An operator sets the speed of a grinder's hydraulic table by hand with this needle, which throttles the oil leaving the cylinder, from 7 l/min down to a stop, at up to 14 bar. Depths are from the valve block's front face: the seat is the sharp edge of a 4 mm hole, 24 mm down, at the end of a 14 mm chamber; a screwed-in bonnet ends 12 mm down and has an M8 x 1 thread up to 1 mm down, then a 6 mm bore that ends 7 mm outside the face, where a 4.5 x 1 mm O-ring must seal. A knob with a 6 mm bore sits from 12 to 35 mm outside with the valve open. The needle must not come out under pressure, however far it is unscrewed, and 60 are made a year.

Fine control asks for a slender cone and a fine thread. The tip tapers from 6 to 2 mm over 8 mm, and meets the edge of the 4 mm hole halfway along. One turn lifts it 1 mm and opens only about 2.9 mm²; four turns open about 9 mm².

- **Safety:** a 10 mm collar behind the cone meets the bonnet's inner end after 4 mm of lift. It can't pass the M8 thread, so the needle can't be unscrewed outward. For the same reason it is fitted from inside.
- **Thrust:** oil pushes the 6 mm stem out with 1.4 x 28.3 mm² = 40 N, which is little for the thread.
- **Seal:** the O-ring's groove moves between 1 and 5 mm outside the block's face, and so stays within the bonnet's smooth bore over the whole lift.
- **Stem:** it runs on to 35 mm outside, the full depth of the knob.

All of it is round, so it is turned from free-cutting steel, from both ends.

The model, in OpenSCAD:

```openscad
// Throttle needle.

$fn = 96;

THROTTLE_LIFT = 4;
THROTTLE_PITCH = 1;
THROTTLE_SEAT = 24;
STEM_D = 6;
STEM_RING_Z = 5;
NEEDLE_THREAD = [-12, -3];

// The profile of an outside thread, from its relief at a shoulder to its chamfered tip.
function threaded(d, pitch, shoulder, tip) =
    let (way = sign(tip - shoulder),
         deep = round(7 * pitch) / 10,
         relief = ceil(3 * pitch) / 2)
    [
        [d / 2 - deep, shoulder],
        [d / 2 - deep, shoulder + way * relief],
        [d / 2, shoulder + way * relief],
        [d / 2, tip - way * deep],
        [d / 2 - deep, tip]
    ];

// The profile of an O-ring's groove on a shaft.
function ring_groove(r, z, cord) =
    let (floor_r = r - 0.76 * cord)
    [
        [r, z - 0.7 * cord],
        [floor_r, z - 0.7 * cord],
        [floor_r, z + 0.7 * cord],
        [r, z + 0.7 * cord]
    ];

// A profile [r, z], revolved about z.
module turned(profile) {
    rotate_extrude() polygon(profile);
}

shut = THROTTLE_LIFT - THROTTLE_SEAT;
stem = STEM_D / 2 - 0.02;

module needle() {
    turned([
        [0, shut - 4],
        [1, shut - 4],
        [3, shut + 4],
        [3, -14],
        [5, -14],
        [5, NEEDLE_THREAD[0]],
        each threaded(8, THROTTLE_PITCH, NEEDLE_THREAD[0], NEEDLE_THREAD[1]),
        [stem, NEEDLE_THREAD[1]],
        each ring_groove(stem, STEM_RING_Z, 1),
        [stem, 34],
        [stem - 0.5, 35],
        [0, 35]
    ]);
}

needle();
```
